- Leads a wooden pallet onto a floor guide when a hand truck pushes it in up to 50 mm off line.
- The guide is a steel angle, 60 × 60 × 5 mm, anchored to the floor. Its upright leg faces the pallet and its other leg lies on the floor, pointing away. Datum: the front end of the upright leg's pallet face. The end is cut square.
- Room: 400 mm forward of the datum, and 199 mm sideways, away from the pallet, to a machine's foot.
- Load: a sideways shove of 300 N at the mouth.
- There must be no edge for the pallet to catch on at the joint.
- Trucks scrape it daily.

The flare carries the guide's own section on: the same 60 × 60 × 5 angle in S235, so both faces meet at the joint at the same height.

It is 250 mm long and turned out by 15°. The mouth then opens by 250 × sin 15° = 65 mm, more than the 50 mm asked. It reaches 241 mm forward, and its floor leg ends 123 mm out to the side, well inside the room.

The guide's end is square, so the flare takes the whole mitre of 15°. The cut fits flat against the guide and can be welded along both legs. The seam runs behind the upright leg and on top of the floor leg only: a bead on the pallet's face would be an edge to catch on, and one underneath would hold the angle off the floor.

A shove of 300 N at the mouth bends the joint with 300 × 0.241 = 72 N m. The floor leg alone, lying flat, takes that at 72,000 / (5 × 60² / 6) = 24 MPa, so the flare needs no anchor of its own. It is coated together with the guide.

CAD program (CadQuery, mm):

```python
"""Guide flare. Leads the pallet onto the floor guide.

Drawn along its own length: the mouth is at z = 0, x points away from the pallet and y up.
The brief's datum is the point (0, 0, 250), at the mitred end.
"""

import math

import cadquery as cq

GUIDE_ANGLE = 60
GUIDE_ANGLE_T = 5
FLARE_L = 250
FLARE_ANGLE = 15


def angle_section(w, h, wall):
    return cq.Workplane("XY").polyline(
        [(0, 0), (w, 0), (w, wall), (wall, wall), (wall, h), (0, h)]
    ).close()


mitre_drop = GUIDE_ANGLE * math.tan(math.radians(FLARE_ANGLE))
mitre = (
    cq.Workplane("XZ")
    .polyline([(0, FLARE_L), (GUIDE_ANGLE, FLARE_L - mitre_drop), (GUIDE_ANGLE, FLARE_L)])
    .close()
    .extrude(-GUIDE_ANGLE)
)

flare = angle_section(GUIDE_ANGLE, GUIDE_ANGLE, GUIDE_ANGLE_T).extrude(FLARE_L).cut(mitre)

result = flare
```
